Design the sheet for the rotor core of an eight-pole servo motor. A core is 72 mm long, in two halves of 36 mm, and we need 432,000 sheets a year.

The shaft seat is 34.06 mm across, with one straight keyway 5 mm wide whose floor lies 15.2 mm from the axis. The sheets must grip the seat and carry up to 30 N m.

Each half carries eight magnets, 20 mm wide and 5 mm thick with flat backs, bonded on. The rotor is 64 mm across over the magnets. To calm cogging, the second row of magnets must stand 7.5° round from the first, though the keyway runs straight through. The magnets need something to locate against while the adhesive sets, and the sheets have to be lined up for bonding into packs.

Sheets by the hundred thousand mean a progressive die, and I want only one. The material is 0.5 mm M400-50A electrical steel, bought with bonding varnish on it.

The outline is an octagon with flats 27 mm from the axis, since 64 / 2 - 5 = 27. Between the flats stand nibs 0.8 mm high, which leave each magnet 0.3 mm of play on either side.

A tongue 4.95 mm wide runs in the keyway and ends 0.2 mm above its floor. The octagon is turned 3.75° from this tongue. Turn a pack over, and its flats lie 3.75° to the other side: that gives the 7.5° between the rows from a single punched shape.

The bore is 34 mm, so a heated pack shrinks on with 0.06 mm, and the tongue backs up the grip. Eight 4 mm holes on a 44 mm circle take the stacking pins. They leave 3 mm of steel to both the bore and the flats.

The part in build123d (millimetres):

```python
"""Rotor lamination."""

import math
from build123d import *

SHEET = 0.5
POLES, STAGGER = 8, 7.5
CORE_FLAT, CORE_BORE, NIB_H, CORE_HOLE, CORE_HOLE_CIRCLE = 27, 34, 0.8, 4, 44
CORE_KEY_W, CORE_KEY_FLOOR, CORE_KEY_PLAY = 5, 15.2, 0.05  # a tongue on each sheet runs in the shaft's keyway
MAGNET_W = 20
MAGNET_PLAY = 0.3


def polar(radius, angle):
    return radius * math.cos(math.radians(angle)), radius * math.sin(math.radians(angle))


def turned_by(point, angle):
    (c, s), (x, y) = polar(1, angle), point
    return x * c - y * s, x * s + y * c


def rounded(corners):
    """A face through (x, y, corner radius) points."""
    with BuildSketch() as shape:
        Polygon(*[c[:2] for c in corners], align=None)
        for radius in {c[2] for c in corners} - {0}:
            fillet(shape.vertices().filter_by(lambda v: any(r == radius and math.hypot(v.X - x, v.Y - y) < 1e-4 for x, y, r in corners)), radius)
    return shape.sketch


def row_angle(row):
    return STAGGER * (row - 0.5)


def rotor_outline():
    """An octagon with a nib between each two magnets, as (x, y, corner radius). It lies half the stagger off the tongue, and the rear core is turned over."""
    v = MAGNET_W / 2 + MAGNET_PLAY
    pole = [(CORE_FLAT + NIB_H, -v), (CORE_FLAT, -v), (CORE_FLAT, v), (CORE_FLAT + NIB_H, v)]
    return [(*turned_by(p, row_angle(0) + 360 * k / POLES), 0.25) for k in range(POLES) for p in pole]


TONGUE_W, TONGUE_R = CORE_KEY_W - CORE_KEY_PLAY, CORE_KEY_FLOOR + 0.2

outline = rounded(rotor_outline())
with BuildPart() as lamination:
    with BuildSketch():
        add(outline)
        Circle(CORE_BORE / 2, mode=Mode.SUBTRACT)
        with Locations((0, TONGUE_R)):
            Rectangle(TONGUE_W, CORE_KEY_W, align=(Align.CENTER, Align.MIN))
        with PolarLocations(CORE_HOLE_CIRCLE / 2, POLES):
            Circle(CORE_HOLE / 2, mode=Mode.SUBTRACT)
    extrude(amount=SHEET)

result = lamination.part
```
